A restaurant robot stands on four bought castors, and this part carries one of them below the chassis. The chassis is a 4 mm steel plate with its underside 108 mm above the floor and a 10.5 mm hole over each castor. The castor's top face lies 68 mm above the floor, is 32 mm across and has an M10 stem 15 mm long. One castor may bear 270 N when the robot pitches forward, and 150 N sideways at its wheel axle, 43 mm below its top face, when it strikes a sill. Floors are mopped daily. 400 are needed a year.

The gap from 68 to 108 mm fixes the length at 40 mm. I turn the leg from 36 mm aluminium bar, so the castor's 32 mm face bears fully and the leg has a broad foot against the plate. The side load gives 150 N × 83 mm = 12.5 N m at the chassis, under 3 MPa in this section; the diameter is there for the seat, not for strength.

An 8.5 mm hole runs right through and is tapped M10 for 18.5 mm from each end. The stem fills 15 mm from below. An M10 × 20 screw through the 4 mm plate fills 16 mm from above, so the tips stay 9 mm apart and both joints can be pulled tight. The lathe drills and taps one end, parts the leg off, then faces and taps the other. Bare aluminium stands the mopping.

The part in build123d (millimetres):

```python
"""Castor leg. Takes the castor's stem from below, and a screw through the chassis from above. z = 0 is the castor's top face, 68 mm above the floor."""

from build123d import *

PITCH = {3: 0.5, 4: 0.7, 5: 0.8, 6: 1, 8: 1.25, 10: 1.5}
CHASSIS_Z = 108
CASTOR_H = 68
CASTOR_STEM = (10, 15)
CASTOR_LEG_D = 36
CASTOR_THREAD = 18.5
CASTOR_LEG_L = CHASSIS_Z - CASTOR_H


def washer(outer, inner, thickness):
    with BuildPart() as ring:
        with BuildSketch():
            Circle(outer / 2)
            if inner:
                Circle(inner / 2, mode=Mode.SUBTRACT)
        extrude(amount=thickness)
    return ring.part


def cut_threads(places, d, depth):
    """Tapped holes, drilled three pitches deeper than the thread. In this leg both open into the through bore."""
    for place in places:
        add(place * Solid.make_cylinder(d / 2, depth, Plane(z_dir=(0, 0, -1), origin=(0, 0, 0))), mode=Mode.SUBTRACT)
        add(place * Solid.make_cylinder((d - PITCH[d]) / 2, depth + 3 * PITCH[d], Plane(z_dir=(0, 0, -1), origin=(0, 0, 0))), mode=Mode.SUBTRACT)


with BuildPart() as leg:
    add(washer(CASTOR_LEG_D, CASTOR_STEM[0] - PITCH[CASTOR_STEM[0]], CASTOR_LEG_L))
    cut_threads([Pos(0, 0, CASTOR_LEG_L), Rot(180, 0, 0)], CASTOR_STEM[0], CASTOR_THREAD)

result = leg.part
```
